Coolant at up to 19.3 bar drives this barrel 23.1 mm forward with 5.2 kN, and it swings three claws shut. Positions are from its nose, at rest. A fixed hub, 25.92 mm across at most, reaches into the front bore as far as 7.5 mm. A bronze bush, with an 18.05 mm neck 4.7 mm long and a 25.5 mm flange, seats at 57.5 mm and carries a 24.5 mm spring. A fixed 20 mm collar stops the barrel at 62.5 mm. A fixed hollow piston, 59.85 mm outside and 40 mm inside to a depth of 64 mm, starts at 32 mm; its seal lies from 33.5 to 40 mm. Each 3 mm claw carries two 8 mm steel rollers, 7 mm long and centred at 14.9 mm, 24 to 29 mm off the axis. A ring of 68.52 mm bore and 12.5 mm width covers them. An M8 x 1 bleed screw, 11 mm long, drains the cylinder. Yearly need: 1,200.

The rollers decide the alloy. Six share 5.2 kN, about 860 N each, which on an aluminium wall means roughly 780 MPa of contact pressure. 7075-T6 first yields at about 840 MPa, so it serves, hard anodised.

- Ring groove: 8.1 mm wide with its floor at 39 mm diameter, turned right round, so it pushes the rollers both ways.
- Claw slots: 3.25 mm wide, sawn with a 63 mm cutter. Its centre comes to 7 mm before the nose, so a stock saw won't do: its 16 mm bore takes an arbor of 8 mm radius, which strikes the nose. The slots need a special cutter on a neck at most 12 mm thick and at least 35 mm long.
- Cylinder: a 60 mm bore round a 37 mm boss, which holds bush and spring inside the hollow piston. It is milled round the boss, then bored from 33.3 mm on, ahead of the seal. A 20 degree lead-in lets the seal enter.
- Wall: 4.15 mm, with 1.93 × 60 / 8.3 = 14 MPa of hoop stress.
- Cover ring: pressed onto a 68.6 mm seat, up to a shoulder at 9.5 mm.
- Bleed port: behind the ring, with a 3 mm valve seat in its floor for the screw's cone.

CAD program (CadQuery, mm):

```python
"""Housing."""

from math import cos, radians, sin, tan
import cadquery as cq

CLAWS = 3
LEAD_IN = 0.5  # chamfer on lands and shaft ends
LEAD_ANGLE = 20  # where the seal enters the cylinder
EDGE_BREAK = 0.3
BODY_D = 68.3
BODY_L = 70
DOME_D = 69.2  # the dome's rim is the band's shoulder
DOME_R = 9.5
REAR_CHAMFER = 2
HUB_BORE = 26
SLOT_W = 3.25
PLUG_Z = 26.3
PLUG_ANGLE = 60
PLUG_SUNK = 0.2  # when shut: the band slides over it
BAND_SEAT_D = 68.6
GROOVE_W = 8.1
GROOVE_D = 39
SAW_D = 63
SAW_AT = (18, -7)  # the saw's centre: radius, z
CYLINDER_D = 60
CYLINDER_Z = 31.5
CYLINDER_BORED_Z = 33.3  # the seal's track is bored to here, Ra 0.4
CYLINDER_LEAD = 3  # its mouth is 0.5 wider than the seal's free lip
BORING_STOCK = 0.2
BOSS_D = 37
BOSS_Z = 62.5
BOSS_R = 4
HUB_BORE_L = 57.5
SEAT_BORE = 18
FLOOR_R = 1.5  # the cutter leaves this radius at the boss's root too
PLUG_TAP_L = 9
VALVE_D = 3
VALVE_SEAT = 0.2
BLEED_D = 3.5
BLEED_R = 20.7
BLEED_Z = 24.3
BAND_L = 12.5
HUB_PROUD = 3.5  # of the housing's nose, claws open
PIVOT_Z = 5
OPEN_TILT = 4  # the open claw leans back by this
HEEL_L = 22  # pivot to roller: the rollers pass over 0.4 clear of the band at mid-stroke
HEEL_ANGLE = 33.5
PLUG_D = 8
PLUG_PITCH = 1
PLUG_L = 11
PLUG_TIP_D = 2
SECTOR = 360 / CLAWS
BAND_Z = DOME_R
CAVITY_D = CYLINDER_D - 2 * BORING_STOCK
FLARE = 2 * tan(radians(LEAD_ANGLE))  # of a lead-in's diameter, per mm
CYLINDER_MOUTH_D = CYLINDER_D + CYLINDER_LEAD * FLARE
BAND_SEAT_Z = BAND_Z + BAND_L - LEAD_IN
PORT_L = PLUG_SUNK + PLUG_L - VALVE_SEAT - (VALVE_D - PLUG_TIP_D) / 2
HEEL_BACK = HEEL_L * sin(radians(HEEL_ANGLE + OPEN_TILT))
GROOVE_Z = PIVOT_Z + HEEL_BACK - HUB_PROUD - GROOVE_W / 2


def polar(r, angle):
    return r * cos(radians(angle)), r * sin(radians(angle))


def turned_hole(*outline):
    """A hole down from z = 0, from the (diameter, depth) of its corners."""
    points = [(0, 0), *[(d / 2, -depth) for d, depth in outline]]
    return cq.Workplane("XZ").polyline(points).close().revolve()


def thread_mouth(d, pitch, tap_l):
    """The corners of a tapped hole's chamfer and thread, down to its core hole."""
    return (d + 2 * EDGE_BREAK, 0), (d, EDGE_BREAK), (d, tap_l), (d - pitch, tap_l)


valve_l = BODY_D / 2 - BLEED_R
port = turned_hole(
    *thread_mouth(PLUG_D, PLUG_PITCH, PLUG_TAP_L),
    (PLUG_D - PLUG_PITCH, PORT_L),
    (VALVE_D + 2 * VALVE_SEAT, PORT_L),
    (VALVE_D, PORT_L + VALVE_SEAT),
    (VALVE_D, valve_l),
    (0, valve_l),
)

housing = (
    cq.Workplane("XZ")
    .moveTo(0, 0)
    .lineTo(DOME_D / 2 - DOME_R, 0)
    .tangentArcPoint((DOME_D / 2, BAND_Z), relative=False)
    .lineTo(BAND_SEAT_D / 2, BAND_Z)
    .lineTo(BAND_SEAT_D / 2, GROOVE_Z - EDGE_BREAK)
    .lineTo(BAND_SEAT_D / 2 - EDGE_BREAK, GROOVE_Z)
    .lineTo(GROOVE_D / 2, GROOVE_Z)
    .lineTo(GROOVE_D / 2, GROOVE_Z + GROOVE_W)
    .lineTo(BAND_SEAT_D / 2 - EDGE_BREAK, GROOVE_Z + GROOVE_W)
    .lineTo(BAND_SEAT_D / 2, GROOVE_Z + GROOVE_W + EDGE_BREAK)
    .lineTo(BAND_SEAT_D / 2, BAND_SEAT_Z)
    .lineTo(BODY_D / 2, BAND_SEAT_Z + LEAD_IN)
    .lineTo(BODY_D / 2, BODY_L - REAR_CHAMFER)
    .lineTo(BODY_D / 2 - REAR_CHAMFER, BODY_L)
    .lineTo(0, BODY_L)
    .close()
    .revolve()
)

# the cylinder, round the boss that holds the spring
cavity = (
    cq.Workplane("XZ")
    .moveTo(0, BOSS_Z)
    .lineTo(BOSS_D / 2 - BOSS_R, BOSS_Z)
    .tangentArcPoint((BOSS_R, -BOSS_R))
    .lineTo(BOSS_D / 2, CYLINDER_Z + FLOOR_R)
    .tangentArcPoint((FLOOR_R, -FLOOR_R))
    .lineTo(CAVITY_D / 2 - FLOOR_R, CYLINDER_Z)
    .tangentArcPoint((FLOOR_R, FLOOR_R))
    .lineTo(CAVITY_D / 2, CYLINDER_BORED_Z - BORING_STOCK)
    .lineTo(CYLINDER_D / 2, CYLINDER_BORED_Z)
    .lineTo(CYLINDER_D / 2, BODY_L - CYLINDER_LEAD)
    .lineTo(CYLINDER_MOUTH_D / 2, BODY_L)
    .lineTo(0, BODY_L)
    .close()
    .revolve()
)
housing = housing.cut(cavity)

# the hub's guide, and the bore for the spring seat
bore = (
    cq.Workplane("XZ")
    .polyline([
        (0, 0),
        (HUB_BORE / 2 + EDGE_BREAK, 0),
        (HUB_BORE / 2, EDGE_BREAK),
        (HUB_BORE / 2, HUB_BORE_L),
        (SEAT_BORE / 2 + EDGE_BREAK, HUB_BORE_L),
        (SEAT_BORE / 2, HUB_BORE_L + EDGE_BREAK),
        (SEAT_BORE / 2, BODY_L),
        (0, BODY_L),
    ])
    .close()
    .revolve()
)
housing = housing.cut(bore)

# slots for the claws
slot = cq.Workplane("XZ").moveTo(*SAW_AT).circle(SAW_D / 2).extrude(SLOT_W / 2, both=True)
for k in range(CLAWS):
    housing = housing.cut(slot.rotate((0, 0, 0), (0, 0, 1), k * SECTOR))

# bleed port
housing = housing.cut(
    port.rotate((0, 0, 0), (0, 1, 0), 90)
    .translate((BODY_D / 2, 0, PLUG_Z))
    .rotate((0, 0, 0), (0, 0, 1), PLUG_ANGLE)
)
bleed = (
    cq.Workplane("XY", origin=(*polar(BLEED_R, PLUG_ANGLE), BLEED_Z))
    .circle(BLEED_D / 2)
    .extrude(BODY_L)
)
housing = housing.cut(bleed)

result = housing
```
